A robot's turning column carries a block that ends its swing by pushing a sliding post on the base. The datum is a flat pad on the column, 285 mm from the turning axis. The pad runs from 72 mm below the datum to 58 mm above it, with an upright slot 30 mm wide and 16 mm deep, and M12 threads 27 mm to each side, 50 mm below and 36 mm above. The post is 40 mm wide, stands 289 to 315 mm from the axis, and slides 83 mm each way from the middle. Its top is 89 mm below the datum, and a fixed plate lies at 115 mm below; its screw heads stand 10 mm higher, within 279 mm of the axis or beyond 333 mm. The swing must end between 180 and 183°. The blow may reach 97 kN. A 10 mm zeroing pin, centred 321 mm from the axis, must drop past the block's middle. 300 a year.

Width sets the stopping angle. At 110 mm, half the dog and half the post make 75 mm; the post slides 83 mm, so the dog ends 8 mm past the middle, or 1.5° at 302 mm radius.

Its foot reaches 113 mm down. That overlaps the post by 24 mm and clears the plate by 2 mm. At 35 mm thick, it covers the post's whole depth, and passes between the plate's screw heads with 6 mm or more to spare.

Screws shouldn't take the blow, so a tongue fills the slot with 0.06 mm of play. The blow lands about 94 mm below the tongue's middle. On flanks 124 mm long between their rounded ends and 14.7 mm deep, 97 kN gives 53 MPa direct and 242 MPa from tipping, about 295 MPa in all.

C45 flat bar bears that, and it is milled in two set-ups. The four M12 heads are sunk 13 mm. The middle one of three front grooves guides the zeroing pin. At 4 mm deep its floor would lie 316 mm from the axis, just where the pin's side runs. That would leave no gap, so a small error in the dog or the castings would block the pin. The grooves are therefore 5 mm deep, which leaves 1 mm.

The part in CadQuery (millimetres):

```python
"""Stop dog. The origin is the datum on the column's pad; y points up, and z away from the turning axis."""

import cadquery as cq

LEAD = 0.8  # lead-in of pilots and seats
CLEARANCE, COUNTERBORE = 13.5, 20  # M12

DOG_SPOTS = [(x, y) for x in (-27, 27) for y in (-50, 36)]
DOG_PAD = (-72, 58)  # the pad's lower and upper edge
TONGUE_WIDTH, TONGUE_DEPTH, TONGUE_PLAY = 30, 16, 0.06

DOG_WIDTH, DOG_ENDS, DOG_CORNER = 110, (-113, 67), 6
DOG_THICK, DOG_SINK = 35, 13
GROOVES, GROOVE_WIDTH, GROOVE_DEPTH = (-44, 0, 44), 10, 5  # the middle groove's floor clears the zeroing pin by 1
TONGUE_HEIGHT = TONGUE_DEPTH - 0.5

plate = (
    cq.Workplane("XY")
    .center(0, sum(DOG_ENDS) / 2)
    .rect(DOG_WIDTH, DOG_ENDS[1] - DOG_ENDS[0])
    .extrude(DOG_THICK)
    .edges("|Z")
    .fillet(DOG_CORNER)
)

tongue = (
    cq.Workplane("XY")
    .center(0, sum(DOG_PAD) / 2)
    .rect(TONGUE_WIDTH - TONGUE_PLAY, DOG_PAD[1] - DOG_PAD[0])
    .extrude(-TONGUE_HEIGHT)
    .edges("|Z")
    .fillet(3)
    .faces("<Z")
    .edges()
    .chamfer(LEAD)
)

dog = (
    plate.union(tongue)
    .faces(">Z")
    .workplane(origin=(0, 0, DOG_THICK))
    .pushPoints(DOG_SPOTS)
    .cboreHole(CLEARANCE, COUNTERBORE, DOG_SINK)
    .faces(">Z")
    .workplane(origin=(0, 0, DOG_THICK))
    .pushPoints([(x, 0) for x in GROOVES])
    .rect(GROOVE_WIDTH, 300)
    .cutBlind(-GROOVE_DEPTH)
)

result = dog
```
